Gear slid into a small 19-inch rack scrapes the raw upright edges of its plywood side walls, so they need a guard at front and rear. The walls are 9 mm thick and stand 181.5 mm high from floor to top board, boards that are also 9 mm thick. Along the floor and top the same edge is guarded by 12 x 12 x 1.5 angles, and the corners should close neatly between them. On the wall's inner face an equipment rail begins 10.5 mm behind the edge. A rack panel passes 6.2 mm from that face. Outside the wall a 20 mm thick foam strip lies against it, flush with the edge; only in front of the edge is there free room. The load is only knocks and rubbing. Four a rack, one such rack a case: 600 a year.

An angle covers both the edge and the corner that gear rubs on. I use the section that the neighbours have, 12 x 12 x 1.5 in 6063, so that the corners match. One leg lies on the wall's inner face and reaches back 10.5 mm, just to the rail. The other covers the 9 mm edge and overlaps it by 1.5. Only 1.5 mm of the 6.2 beside a rack panel is used.

The front leg is mitred at 45 degrees at both ends and meets the floor and top trims like a picture frame. On its long side it measures 202.5 mm.

It carries no load, so it is glued and needs no holes. That leaves two saw cuts and anodising.

The part in CadQuery (millimetres):

```python
"""Upper side trim.

The origin is the angle's outer corner, level with the floor's upper face.
The wall's inner face lies at X = 1.5 and its edge at Y = 1.5.
"""

import cadquery as cq

PLY = 9
BOARD = 12
SKIN = 1.5  # wall of the profiles, sheet of the fittings
TOP = 1171
TRIM = 12
FOAM = 20
DESK_Z = 836
DESK_TOP = DESK_Z + BOARD
BLOCK_H = 64
UP_Z = DESK_TOP + BLOCK_H + PLY + FOAM
UP_H = TOP - SKIN - PLY - FOAM - 2 * PLY - UP_Z  # 4U


def angle_section(leg):
    return [(0, 0), (leg, 0), (leg, SKIN), (SKIN, SKIN), (SKIN, leg), (0, leg)]


length = UP_H

# side view of the sawn length, both ends mitred long on the +x side
mitred = (
    cq.Workplane("XZ")
    .polyline([
        (0, SKIN),
        (TRIM, SKIN - TRIM),
        (TRIM, length - SKIN + TRIM),
        (0, length - SKIN),
    ])
    .close()
    .extrude(TRIM, both=True)
)

result = (
    cq.Workplane("XY")
    .workplane(offset=-TRIM)
    .polyline(angle_section(TRIM))
    .close()
    .extrude(length + 2 * TRIM)
    .intersect(mitred)
)
```
